Hair and grit thrown up by a drive wheel must not reach the motors and boards inside our floor robot. This piece walls the wheel off. Each robot has two, so 200,000 a year, and the same piece should fit both sides.

Datum: floor under the wheel's middle; x outward along the axle, y fore and aft, z up.
- Wheel: 50 mm across, 14 wide, axis at z = 25, mounted rigidly.
- The chassis opening is 16.8 x 54, with its curb's top at z = 15.4. Posts with pilots for 2.2 screws end at the same height, at y = ±32.5.
- The gearbox's bearing boss, 11.2 across on the wheel axis, comes in from the inner side to x = -9.2. Gearbox and wheel are already in place when this piece goes on from above.
- Keep within x = -10.8 on the inner side and below z = 59. A pillar 10.3 across stands at x = 7, y = 41 or -41, depending on the side.

It carries no load but its own in a parcel drop.

Since the wheel and its bearing are there first, the hood has to drop over both. It is an arch, open below, with a slot in its inner wall that runs from the foot up past the axle. The slot leaves 0.5 over the 11.2 boss and beside it, enough to find its place by hand. Under the boss this leaves a gap about 13 wide and 4 high, with the gearbox close behind it, where hair and grit could pass. The hood can't close this gap itself, as it comes down over the boss. A flat-topped tongue on the chassis curb would still leave a hole about 3 across at each side, under the round of the boss.

So the gearbox's designer is asked for a pad of soft closed-cell foam, glued to the gearbox's face round the boss before the wheel goes on. It is 3.5 thick and 16 wide, reaches from z = 13 to 34, and has an 11 hole for the boss. The gearbox's face is at x = -12.6 and the outside of the hood's inner wall at -9.9, flush with the curb below it. That leaves 2.7 at the foot, so the foam is squeezed by 0.8 there, and by 0.6 at the top of the slot, where the wall leans away. It laps the slot's edges by at least 1.3, and shuts the gap and the 0.5 round the boss alike. A bevel of 1 on its lower edge leads it behind the curb as the gearbox goes in. The hood comes down 0.9 further out, clear of foam and tyre, and is then slid in over its posts.

Inside, the arch has a radius of 27, or 2 mm over the tyre, and is 16.8 wide at the foot. Walls of 1.5 bring its top to z = 53.5.

ABS, injection moulded, is tough enough for a parcel drop. The side walls taper by 0.6° and the end walls by 0.85° so the hood leaves its core. The slot's edges lean 3.3°, because there the two mould halves shut against each other.

A foot at each end, 7 wide and 1.5 thick, has a 2.4 hole for a screw. The piece is the same fore and aft, so turning it half round puts the slot on the inner side of either wheel.

The part in CadQuery (millimetres):

```python
"""Wheel hood."""

import math
import cadquery as cq

DRAFT, SHUT_DRAFT = 0.6, 3.5  # the second on the edges of notches, where the mould's halves shut on each other
COVE = 0.8  # radius of inside corners
LEAD = 0.3  # lead-in of holes
CLEAR = 2.4
COVER_BOSS_D = 11.2
WHEEL_D = 50
AXLE_Z = WHEEL_D / 2
HOOD_Z, HOOD_R, HOOD_W, HOOD_WALL, HOOD_SCREW_Y = 15.4, 27, 16.8, 1.5, 32.5


def tan(angle):
    return math.tan(math.radians(angle))


SIDES = (1, -1)


def hood_arch(r, flare=0.15, x=0):
    return (
        cq.Workplane("YZ", origin=(x, 0, 0))
        .moveTo(-r - flare, HOOD_Z)
        .lineTo(r + flare, HOOD_Z)
        .lineTo(r, AXLE_Z + 0.5)
        .threePointArc((0, AXLE_Z + r), (-r, AXLE_Z + 0.5))
        .close()
    )


def arched_block(r, width, edge_radius):
    """An arch whose sides narrow upward, rounded along their edges."""
    sides = (
        cq.Workplane("XY", origin=(0, 0, HOOD_Z))
        .rect(width, 4 * HOOD_R)
        .extrude(AXLE_Z + r + 1 - HOOD_Z, taper=DRAFT)
    )
    return (
        hood_arch(r, x=-HOOD_W)
        .extrude(2 * HOOD_W)
        .intersect(sides)
        .edges()
        .filter(lambda edge: edge.Center().z > HOOD_Z + 1 and abs(edge.Center().x) > 1)
        .fillet(edge_radius)
    )


def hood_room():
    """Room for the wheel, and the slot for the bearing boss."""
    slot = hood_arch(COVER_BOSS_D / 2 + 0.5, (AXLE_Z - HOOD_Z) * tan(SHUT_DRAFT)).extrude(-HOOD_W)
    return arched_block(HOOD_R, HOOD_W, COVE).union(slot)


flange = (
    cq.Workplane("XY", origin=(0, 0, HOOD_Z))
    .rect(7, 2 * HOOD_SCREW_Y + 6)
    .extrude(HOOD_WALL)
    .edges("|Z")
    .fillet(3)
)

hood = (
    arched_block(HOOD_R + HOOD_WALL, HOOD_W + 2 * HOOD_WALL, COVE + HOOD_WALL / 2)
    .union(flange)
    .cut(hood_room())
    .copyWorkplane(cq.Workplane("XY", origin=(0, 0, HOOD_Z + HOOD_WALL)))
    .pushPoints([(0, s * HOOD_SCREW_Y) for s in SIDES])
    .cskHole(CLEAR, CLEAR + 2 * LEAD, 90)
)

result = hood
```
